A robot vacuum's suction mouth needs a frame that follows the floor by its own weight and gives way to rugs. Origin: the middle of the brush roller's axis; y forward, z down. The floor is at z 17.5.

The roller is 37 mm across and 155 mm long. Its blades leave a gap 9 mm wide at the middle, where nothing reaches past 10.3 mm radius. Cords must not be drawn in.

The frame moves in an opening of the guard: x ±82.4, y −23.4 to 22, with the guard's inner face at z 6.5. It hinges on two 2 mm pins at x ±33.5, y 26, z 4.1, each between jaws 6.6 mm apart. Notches 7 mm wide behind the opening, at x ±74.5, stop it after 3.5 degrees. Upward it is stopped by the chassis, which lies on the guard's inner face.

Along the rear edge it carries a rubber lip 163 mm long, with a foot 2.9 mm wide; the lip stands 3.9 mm high and must touch the floor. Make 50,000 a year.

Everything hangs on the lip's height. I put its rail at z 11.9, so the lip ends at z 15.8, 1.7 mm above the floor. The hinge lets the lip sink 48 mm x sin 3.5° = 2.9 mm, which leaves 1.2 mm for dips in the floor and for wear. The frame is too light to fold the lip, and only rests on it.

The frame is 164.2 x 44.7 mm and has 0.3 to 0.4 mm of play in the guard. Its opening, 159 x 39.4 mm, clears the roller all round. Three bars 2.6 mm wide cross it, at the middle and at x ±40, and hold down cords that lie across the mouth. The bars are arched, with their upper sides about 11 mm from the axis, so they pass under the roller's solid part.

One bar alone would not meet the need on cords. On each side of it 78 mm would stay open, where the blades reach the floor and can draw in a thin lead. The three bars leave openings 38 mm wide, which must still be tried with thin leads and loose ends.

The side bars need gaps that the roller doesn't have: its blades and bristles would strike them. I ask the roller's designer for two more gaps like the middle one, at x ±40: 9 mm wide, with nothing past 10.3 mm radius. That leaves 3.2 mm on each side of a bar and 0.8 mm above it. The price is that the blades miss three strips of floor, 27 mm of the roller's 155 mm in all, and leave them to the suction. The frame must not go into production before the roller has these gaps.

Two arms 6 mm wide take the pins from below in forks that open upward, so the frame drops into place before the pins are fitted. The guard under the arms then keeps them on the pins. Two tabs 1.1 mm thick ride in the notches and stop the sinking.

It is moulded in ABS: light enough to give way, and one shot forms rails, bars, arms and tabs.

CAD program (CadQuery, mm):

```python
"""Mouth frame. It floats: hinged at its front, it sinks by its own weight until the squeegee rides on the floor, and gives way to sills and rugs.

The brief's origin, the middle of the roller's axis, lies at (4.5, -43, 79.5) here; the axes point the same ways."""

import math
import cadquery as cq

DRAFT = 1.0
FLOOR = 97
ROLLER_X = 4.5
ROLLER_Y = -43
GUARD_Z = 86
GUARD_T = 2.3
MOUTH_X = (-75, 84)
MOUTH_HALF = 19.7
CHEEK = 2.6
RAIL = (2, 3.3)
MOUTH_PIVOT = (-17, 83.6)
MOUTH_ARM_X = (-29, 38)
MOUTH_ARM_W = 6


def taper(z0, z1, draft):
    return abs(z1 - z0) * math.tan(math.radians(draft))


def block(x0, x1, y0, y1, z0, z1, r=0, draft=DRAFT):
    """A rectangle drawn at z0 and extruded to z1, where the draft has made it narrower."""
    sketch = cq.Sketch().rect(x1 - x0, y1 - y0)
    if r:
        sketch = sketch.vertices().fillet(r).reset()
    return (
        cq.Workplane("XY", origin=((x0 + x1) / 2, (y0 + y1) / 2, z0))
        .placeSketch(sketch)
        .extrude(z1 - z0, taper=draft)
    )


def along_x(profile, x0, x1):
    """A profile of (y, z) or (y, z, radius) extruded along x."""
    body = cq.Workplane("YZ", origin=(x0, 0, 0)).polyline([p[:2] for p in profile]).close().extrude(x1 - x0)
    for y, z, r in [p for p in profile if len(p) > 2]:
        body = body.edges(cq.selectors.NearestToPointSelector(((x0 + x1) / 2, y, z))).fillet(r)
    return body


def seat(x0, x1, y, z, r, depth, flare=DRAFT):
    """A half-round seat about (y, z) that opens downward."""
    wide = r + taper(0, depth, flare)
    return (
        cq.Workplane("YZ", origin=(x0, 0, 0))
        .moveTo(y - r, z)
        .threePointArc((y, z + r), (y + r, z))
        .lineTo(y + wide, z - depth)
        .lineTo(y - wide, z - depth)
        .close()
        .extrude(x1 - x0)
    )


MOUTH_FRONT, MOUTH_REAR = ROLLER_Y + MOUTH_HALF, ROLLER_Y - MOUTH_HALF
FRAME = (MOUTH_X[0] - CHEEK, MOUTH_X[1] + CHEEK, MOUTH_REAR - RAIL[1], MOUTH_FRONT + RAIL[0])
RAMP_Y = FRAME[2] - 0.5
SQUEEGEE_Z = 91.4
BAR_Z = 93
BAR_X = [ROLLER_X + at for at in (-40, 0, 40)]  # each needs a gap in the roller's blades and bristles, which so far has only the middle one
BAR_W, BAR_ARCH = 2.6, [(MOUTH_REAR - 1, GUARD_Z + 1.5), (ROLLER_Y - 11.5, BAR_Z - 2.4, 12), (ROLLER_Y + 4.5, BAR_Z - 2.4, 22), (MOUTH_FRONT + 1, GUARD_Z + 0.5)]
STOP_TAB_X, STOP_TAB_W, STOP_TAB_T = (-70, 79), 6, 1.1

x0, x1, rear, front = FRAME
low, lip, (y, z) = GUARD_Z, GUARD_Z + GUARD_T + 0.8, MOUTH_PIVOT

frame = along_x(
    [(front, low), (front - 0.1, lip), (ROLLER_Y + 5, BAR_Z, 25), (ROLLER_Y - 12, BAR_Z, 15), (MOUTH_REAR, SQUEEGEE_Z), (rear + 0.1, SQUEEGEE_Z), (rear, low)],
    -90, 95,
)
frame = frame.intersect(block(x0, x1, -80, 0, low, FLOOR, draft=2))

# the mouth widens toward the floor
wider = taper(low - 0.1, FLOOR, DRAFT)
frame = frame.cut(
    block(MOUTH_X[0] - wider, MOUTH_X[1] + wider, MOUTH_REAR - wider, MOUTH_FRONT + wider, FLOOR, low - 0.1)
)

for x in BAR_X:  # the bars that hold cords down
    frame = frame.union(along_x(
        [(MOUTH_FRONT + 1, lip), (ROLLER_Y + 5, BAR_Z, 25), (ROLLER_Y - 12, BAR_Z, 15), (MOUTH_REAR - 1, SQUEEGEE_Z - 0.4), *BAR_ARCH],
        x - BAR_W / 2, x + BAR_W / 2,
    ))

for a, b in ((x0 + 1, MOUTH_X[0] + 11), (ROLLER_X - 6, ROLLER_X + 6), (MOUTH_X[1] - 11, x1 - 1)):  # pads on the front rail
    frame = frame.union(block(a, b, MOUTH_FRONT - 0.9, front - 0.4, low, lip + 0.6, 0.6, draft=3))

for x in MOUTH_ARM_X:  # each arm's fork opens upward and takes its pin from below; the guard under the arm shuts it in
    arm = along_x(
        [(MOUTH_FRONT + 0.3, low), (MOUTH_FRONT + 0.4, z - 1.4), (y + 2.25, z - 1.4), (y + 2.3, z + 0.9), (y + 0.9, z + 2.25), (y - 2.5, z + 2.1), (front + 0.3, z + 1.8), (front, low)],
        x - 4, x + 4,
    )
    arm = arm.intersect(block(x - MOUTH_ARM_W / 2, x + MOUTH_ARM_W / 2, y - 10, y + 10, low, z - 2))
    arm = arm.cut(seat(x - 4, x + 4, y, z, 1.08, 3))
    frame = frame.union(arm)

for x in STOP_TAB_X:
    frame = frame.union(
        block(x - STOP_TAB_W / 2, x + STOP_TAB_W / 2, RAMP_Y - 1.2, rear + 1, low, low + STOP_TAB_T, draft=0)
    )

result = frame
```
